- Joins the top of a drone's leg tube to the underside of its centre plate.
- Datum: where the tube's axis meets the plate's underside. The plate is level and 4 mm thick; the tube leans 20° from upright, in the x direction, with its foot outboard.
- Tube: 28 mm outside, ending 11.1 mm short of the datum along its axis. It has a 4.1 mm cross hole on its outboard side, 15 mm below its end.
- Plate: two 6.6 mm holes at y ±22 for M6 screws 16 mm long from above.
- In two of a drone's four, a 3 mm sensor lead comes up through the tube and a 10 mm hole in the plate at the datum.
- Load: 650 N pull along the tube in a gust, and pushes at landing.
- Outdoors. 240 a year.

The lean is best built into this piece, so that plate and tube stay plain. I mill it from 6061 and cut its top at 20° on an angle plate. It then lies flat under the centre plate, with its two M6 threads square to that face.

The tube sits 30 mm deep in a 28.2 mm bore. Glue over π x 28 x 30 = 2,640 mm² carries 650 N at 0.25 MPa, and one rivet backs it.

Below, the body is a round collar of 36 mm, 3.9 mm thick round the bore. Above, it widens to 37 x 60 mm for the screws at ±22, whose threads are 15 mm deep. At least 5.5 mm of metal remains between the bore's floor and the sloping top. An 8 mm hole through it passes the lead.

The part in CadQuery (millimetres):

```python
"""Leg socket. The origin is the middle of the bore's mouth, z runs up the tube and x points outboard; the brief's datum lies at z = 41.1, on the sloping top."""

from math import cos, radians, sin
import cadquery as cq

PITCH = {3: 0.5, 4: 0.7, 5: 0.8, 6: 1, 8: 1.25, 20: 2.5}  # ISO metric coarse
LEAD = 0.5  # lead-in of every bore

ARM_HEIGHT = 870
RIVET_HOLE = 4.1
SOCKET_WALL = 4
GLUE_GAP = 0.2

INNER_TUBE = 50
ROOT = INNER_TUBE + 2 * SOCKET_WALL
LEG_LEAN = 20
SLEEVE = 50
LEG_TUBE = 28
LOWER_LEG = 270
COLLAR = LEG_TUBE / 2 + SOCKET_WALL
TUBE_STOP = 3
UPPER_TUBE = 580
TEE_SOCKET = 30
LEG_BORE = LEG_TUBE + GLUE_GAP
DECK = 4
DECK_UNDER = ARM_HEIGHT - ROOT / 2 - DECK


def up_the_leg(height):
    return (height - SLEEVE / 2) / cos(radians(LEG_LEAN)) - LOWER_LEG


FOOTING_FROM = TUBE_STOP + UPPER_TUBE - TEE_SOCKET  # from the leg's folding joint up to the socket's mouth
FOOTING_HIGH, FOOTING_HALF, FOOTING_SCREW_Y, FOOTING_NECK = up_the_leg(DECK_UNDER) - FOOTING_FROM, 30, 22, 20
FOOTING_SCREW, FOOTING_SCREW_DEPTH = 6, 15
FOOTING_WAY = 8  # for the sensor's lead


def tap_drill(d):
    return round(d - PITCH[d], 1)


# The sloping top, with its local x along y
top = cq.Plane(
    origin=(0, 0, FOOTING_HIGH),
    xDir=(0, 1, 0),
    normal=(sin(radians(LEG_LEAN)), 0, cos(radians(LEG_LEAN))),
)

block = (
    cq.Workplane("XY", origin=(0, 0, FOOTING_NECK))
    .rect(2 * COLLAR + 1, 2 * FOOTING_HALF)
    .extrude(FOOTING_HIGH)
    .edges("|Z")
    .fillet(8)
)
above = cq.Workplane(top).rect(4 * FOOTING_HALF, 4 * FOOTING_HALF).extrude(2 * FOOTING_HIGH)

# Bore with its lead-in, and the way for the lead above it
bore = (
    cq.Workplane("XZ")
    .polyline([
        (0, 0),
        (LEG_BORE / 2 + LEAD, 0),
        (LEG_BORE / 2, LEAD),
        (LEG_BORE / 2, TEE_SOCKET),
        (FOOTING_WAY / 2, TEE_SOCKET),
        (FOOTING_WAY / 2, FOOTING_HIGH + 2),
        (0, FOOTING_HIGH + 2),
    ])
    .close()
    .revolve(360, (0, 0), (0, 1))
)

# Threads are plain at the major diameter; a blind one is drilled two pitches deeper.
screw_points = [(FOOTING_SCREW_Y, 0), (-FOOTING_SCREW_Y, 0)]
threads = cq.Workplane(top).pushPoints(screw_points).circle(FOOTING_SCREW / 2).extrude(-FOOTING_SCREW_DEPTH)
drills = (
    cq.Workplane(top)
    .pushPoints(screw_points)
    .circle(tap_drill(FOOTING_SCREW) / 2)
    .extrude(-(FOOTING_SCREW_DEPTH + 2 * PITCH[FOOTING_SCREW]))
)

rivet = (
    cq.Workplane("YZ", origin=(COLLAR, 0, TEE_SOCKET / 2))
    .circle(RIVET_HOLE / 2)
    .extrude(-(SOCKET_WALL + 1))
)

footing = (
    cq.Workplane("XY")
    .circle(COLLAR)
    .extrude(FOOTING_NECK)
    .union(block)
    .cut(above)
    .cut(bore)
    .cut(threads)
    .cut(drills)
    .cut(rivet)
)

result = footing
```
